This housing turns a 70° twist of a hand collar into a forward push that opens a nail drill's chuck. It also joins nose to case.

Datum: the nose's rear face.
- Ahead: nose bore 15.0 mm, 9.1 to 6.0 mm; M16 × 0.5 internal thread, 5.1 mm to the face.
- Behind: collar bore 17.5 mm from 0.2 mm; 20.1 mm recess from 10.3 to 26.0 mm, lined to 17.7 mm as far as 20.8 mm.
- Bearing 13 × 4 mm from 21.0 mm, sliding against a 0.8 mm wave washer behind it.
- Trim ring from 26.1 mm; case thread M18 × 0.75 from 29.1 to 36.1 mm.
- Inside: a 12.9 mm ring carries two opposite 5 mm crowned rollers, centred 7.5 mm from the axis and 17.3 mm behind the datum when locked. Lift them 2.0 mm. The collar's liner turns them by their pegs, which reach out to 9.9 mm from the axis.

A spring presses back with 16 N. A second one joins in after 1.1 mm of lift with a bit held, or 0.7 mm without, and the total reaches 113 N. The collar must rest at both ends; its stops see 3 N m. 20,000 a year, at low cost.

Rollers under 113 N need hard ramps, while the end threads should stay tough. So the housing is 16MnCr5, case-hardened to 60 HRC with soft threads. Bore, pilot and outside are then ground. The 13.01 mm bore guides both ring and bearing, and a 14.98 mm pilot centres the nose.

Two opposite slots form the ramps. Each is milled in two straight cuts, 60° apart, which is cheaper than a continuous rotary path. The cuts meet at 0.85 mm of lift, before the second spring bears when a bit is held. Without a bit, the rollers cross the joint under load.

The first step climbs at 31°, so the 16 N spring holds the collar locked. The main ramp is 18° and peaks at 2.24 mm. It then falls to 2.0 mm, where the springs hold the collar open.

The collar runs on a 17.4 mm front land and a 20 mm flange. Two flats on the flange, 18 mm apart, take a spanner when the housing is screwed into the case.

The model, in CadQuery:

```python
"""Cam housing.

Its axis is z and its front face is at z = 0, 8.7 mm ahead of the nose's rear face. Depths run back along -z.
An _AT is a depth behind the tool's tip, which is 37.7 mm ahead of the nose's rear face.
"""

from math import radians, sin
import cadquery as cq

EDGE = 0.2
RELIEF_W, RELIEF_DEEP = 1, 0.35  # behind the fine threads
REAR_BEARING, REAR_BEARING_AT = (5, 13, 4), 58.7  # 695ZZ
WAVE_H = 0.8
TIP_L = 6.6
NOSE_AT = TIP_L
NOSE_L = 31.1
NOSE_THREAD = 16
PILOT_D = 15
COLLAR_BORE, RECESS_D = 17.5, 20.1  # it runs on the cam housing's front land and flange
TRIM_AT = 63.8
CASE_THREAD = 18
SWING, GAP, STROKE = 70, 1.4, 0.6  # the collar's turn, the ring's gap as the free jaws just meet their cone (1.1 with a bit held, 0.7 without), the collet's opening from there
LIFT = GAP + STROKE
DETENT, CREST_R, CAM_ROOM, WINDOW_FLOOR, STOP_PLAY = 0.45, 5.5, 2.6, 3, 0.2
ROLLER_AT, ROLLER_ORBIT = 55, 7.5
ROLLER_D = 5
CAM = [(0, 0), (7, 0.55), (13, 0.85), (56, LIFT + DETENT), (SWING + STOP_PLAY, LIFT)]
CAM_CUTS = {0: CAM[:3], 60: CAM[2:]}  # a barrel cam in two straight cuts, which meet before the chuck spring bears on it when a bit is held
HOUSING_AT, HOUSING_L, HOUSING_D = 29, 43.5, COLLAR_BORE - 0.1
HOUSING_PILOT, HOUSING_PILOT_L = PILOT_D - 0.02, 3.9
HOUSING_BORE, HOUSING_LEAD = REAR_BEARING[1] + 0.01, 0.3  # G6: the rear bearing slides before the wave washer
HOUSING_HOLE, HOUSING_WEB, POCKET_D, POCKET_R = 9.5, 1.5, 15, 1
HOUSING_SHOULDER = NOSE_AT + NOSE_L - HOUSING_AT
HOUSING_FLOOR = REAR_BEARING_AT + REAR_BEARING[2] + WAVE_H - HOUSING_AT
WAIST_D, WAIST_FROM, WAIST_L = 15.4, 12, 8
FLANGE_D, FLANGE_L, FLANGE_FLATS, FLANGE_END = RECESS_D - 0.1, 2, 18, TRIM_AT - HOUSING_AT
HOUSING_OUTLINE = [(HOUSING_PILOT - 2 * EDGE, 0), (HOUSING_PILOT, EDGE), (HOUSING_PILOT, HOUSING_PILOT_L), (NOSE_THREAD, HOUSING_PILOT_L + 0.5),
                   (NOSE_THREAD, HOUSING_SHOULDER), (HOUSING_D, HOUSING_SHOULDER),
                   (HOUSING_D, FLANGE_END - FLANGE_L), (FLANGE_D, FLANGE_END - FLANGE_L), (FLANGE_D, FLANGE_END), (CASE_THREAD, FLANGE_END),
                   (CASE_THREAD, HOUSING_L - 0.5), (CASE_THREAD - 1, HOUSING_L)]
HOUSING_ROOM = [(HOUSING_BORE + 2 * HOUSING_LEAD, 0), (HOUSING_BORE, 2 * HOUSING_LEAD), (HOUSING_BORE, HOUSING_FLOOR)]


def half(outline):
    """The half section between an outline and the axis."""
    points = [(d / 2, -depth) for d, depth in outline]
    return cq.Workplane("XZ").polyline([(0, points[0][1]), *points, (0, points[-1][1])]).close()


def turned(outline):
    return half(outline).revolve(360, (0, 0, 0), (0, 1, 0))


def groove(d, start, width):
    return cq.Workplane("XY", origin=(0, 0, -start)).circle(d / 2 + 2).circle(d / 2).extrude(-width)


def cam_window(cut, margin):
    """A part of a window, seen along its cut: all within margin of where the roller's centre can be."""
    track = [(ROLLER_ORBIT * sin(radians(cut - turn)), rise) for turn, rise in CAM_CUTS[cut]]
    return (
        cq.Sketch()
        .polygon([*track, (track[-1][0], CAM_ROOM), (track[0][0], CAM_ROOM), track[0]])
        .vertices(cq.selectors.NearestToPointSelector(track[1]))
        .fillet(CREST_R)
        .reset()
        .wires()
        .offset(margin)
        .reset()
        .clean()
    )


pocket = (
    cq.Workplane("XY", origin=(0, 0, -(HOUSING_FLOOR + HOUSING_WEB)))
    .circle(POCKET_D / 2)
    .extrude(-(HOUSING_L - HOUSING_FLOOR - HOUSING_WEB))
    .faces(">Z")
    .edges()
    .fillet(POCKET_R)
)

housing = (
    turned(HOUSING_OUTLINE)
    .cut(groove(NOSE_THREAD - 2 * RELIEF_DEEP, HOUSING_SHOULDER - RELIEF_W, RELIEF_W))
    .cut(turned(HOUSING_ROOM))
    .cut(cq.Workplane("XY").circle(HOUSING_HOLE / 2).extrude(-HOUSING_L))
    .cut(pocket)
    .cut(groove(WAIST_D, WAIST_FROM, WAIST_L))
    .intersect(cq.Workplane("XY").box(FLANGE_FLATS, 2 * FLANGE_D, 2 * HOUSING_L))  # spanner flats
)
for cut in CAM_CUTS:
    window = (
        cq.Workplane("YZ", origin=(WINDOW_FLOOR, 0, HOUSING_AT - ROLLER_AT))
        .placeSketch(cam_window(cut, ROLLER_D / 2))
        .extrude(FLANGE_D)
    )
    for angle in (-cut, 180 - cut):
        housing = housing.cut(window.rotate((0, 0, 0), (0, 0, 1), angle))

result = housing
```
